A window cleaning robot has one start and stop button in its top panel. A status light under the button must show through it. Heights count down from the panel's top face.

- The button moves in a fixed ring of 20 mm bore, which ends 3.2 mm down. It comes in from below and must not fall out upward.
- Its top lies level with the panel at rest.
- A tactile switch sits on the axis. Its stem's top is 5.3 mm down, 3 mm across, and needs 5.2 N over 0.3 mm.
- Tolerances must never leave the switch pressed.
- Free room under the ring: 24 mm across, down to a circuit board at 8.8 mm.
- Splashes of detergent and wet fingers are normal.
- 100,000 are needed a year.

The light has to pass through the part, so it is a smoked polycarbonate cap, injection moulded.

The cap is 19.5 mm across, which leaves 0.25 mm all round in the ring. Its top is 1.6 mm thick and its skirt 1.2 mm. A flange of 22.5 mm at the skirt's foot is wider than the ring's bore, so the button stays in. The flange's upper face lies 3.5 mm down, 0.3 mm below the ring. This play keeps the ring from pushing the cap onto its switch when the mouldings vary.

The cap doesn't keep splashes out. Detergent runs through the 0.25 mm gap and over the flange onto the circuit board, 4.2 mm below it, where it would bridge or corrode the contacts of an open switch. A rubber seal round the cap would drag on it and could hold the switch pressed. The board's designer is therefore asked for a sealed switch (IP67), 3.5 mm high with its stem, of 5.2 N and 0.3 mm travel, and for clear varnish over the board and its soldered joints. The cap's stem is drawn to meet that switch.

A 2 mm stem in the middle reaches down 5.3 mm to the switch. At 5.2 N it carries about 2 MPa. It tapers by 1° a side to leave the mould. The mould parts at the flange, so the parting line and the gate are hidden under the panel.

The model, in CadQuery:

```python
"""Button. A smoked cap, through which the status light shows, with a stop flange and a stem down to the switch; z = 0 is its top."""

import math
import cadquery as cq

THIN = 1.6  # ribs and the walls of small mouldings
DRAFT = 1.0
TOP_Z = 71
BUTTON_D = 19.5
BUTTON_PLAY = 0.3
KEY_BOARD_Z = 61
KEY_BOARD_T = 1.2
TACT_H = 2.6
TACT_STEM_H = 0.9
SHELL_CEILING = 68


def tan(degrees):
    return math.tan(math.radians(degrees))


r, stop = BUTTON_D / 2, SHELL_CEILING - 0.2 - BUTTON_PLAY - TOP_Z
stem = KEY_BOARD_Z + KEY_BOARD_T + TACT_H + TACT_STEM_H - TOP_Z
stem_r = 1
stem_end_r = stem_r - (-THIN - stem) * tan(DRAFT)

button = (
    cq.Workplane("XZ")
    .polyline([
        (0, 0), (r - 1, 0), (r - 0.05, -0.5), (r, stop),
        (r + 1.5, stop), (r + 1.5, stop - 1.1), (r - 1.2, stop - 1.1),
        (r - 1.3, -THIN), (stem_r, -THIN), (stem_end_r, stem), (0, stem),
    ])
    .close()
    .revolve(360, (0, 0), (0, 1))
    # the inner corner under the cap, the smallest circle outside the stem
    .edges(cq.selectors.RadiusNthSelector(2))
    .fillet(0.4)
)

result = button
```
